- Fills the gap between a thruster's upright mounting tab and the sloping transom of a plastic boat, so that the screws pull the tab down flat.
- Datum: midway between the two M4 screws, which are 19 mm apart on a level line.
- The tab's face is vertical, 33 mm wide, and ends 7 mm above the screws.
- The transom leans 1° from the vertical; its top leans toward the tab, so the gap is wider at the bottom than at the top, and 1.25 mm at the screws.
- The transom stays flat to about 7 mm below the screws, then rounds into a tunnel.
- The thruster pushes forward with 91 N.
- Always wet, fresh or salt water.
- Yearly need: 300.

Without a wedge the tab would touch at one edge only, and tightening the screws would bend it or the hull. So the pad has one square face and one at 1°, and is 1.25 mm thick at the screws. Across its height it goes from about 1.14 mm at the top to 1.36 mm at the bottom.

A plain pad would look the same either way up, as 0.23 mm is hard to see. Upside down, it would leave the faces 2° apart, open by about 0.45 mm at one edge, which is worse than no wedge. So the pad has a notch in the middle of its thick edge, 3 mm wide and 1.5 mm deep, and goes on with the notch downward.

It measures 32 × 13 mm with rounded corners. That keeps it inside the tab's edges and off the transom's rounded part. About 370 mm² bear, so the thrust adds only 0.25 MPa.

PA12 doesn't corrode between aluminium and salt water. Milling such a thin taper would need a special fixture; sintering gives it directly, many to a batch and without a tool, if the pads stand on edge. Laid flat, layers of 0.1 mm would turn the taper into two or three steps. The two holes are 4.5 mm, a clearance fit for M4.

The part in CadQuery (millimetres):

```python
"""Tab pad. A solid wedge that takes up the transom's draft; y points up, and z from the tab to the transom"""

import cadquery as cq

DRAFT = 1  # the transom's lean, in degrees
TAB_SCREW_X = 9.5
CLEAR = {2: 2.4, 3: 3.4, 4: 4.5, 6: 6.6, 12: 12.3, 16: 16.3, 20: 20.3}
TAB_WIDTH = 33
TAB_PAD = 1.25
NOTCH = (3, 1.5)  # width and depth; marks the thick edge, which goes downward


def pair(x, *rest):
    return [(-x, *rest), (x, *rest)]


above = (
    cq.Workplane("XY")
    .workplane(offset=TAB_PAD)
    .box(2 * TAB_WIDTH, 2 * 13, 2 * TAB_PAD, centered=(True, True, False))
    .rotate((0, 0, 0), (1, 0, 0), -DRAFT)
)

result = (
    cq.Workplane("XY")
    .box(TAB_WIDTH - 1, 13, 2 * TAB_PAD, centered=(True, True, False))
    .edges("|Z")
    .fillet(3.5)
    .faces(">Z")
    .workplane(origin=(0, 0, 0))
    .pushPoints(pair(TAB_SCREW_X, 0))
    .hole(CLEAR[4])
    .faces(">Z")
    .workplane(origin=(0, -13 / 2, 0))
    .rect(NOTCH[0], 2 * NOTCH[1])
    .cutThruAll()
    .cut(above)
)
```
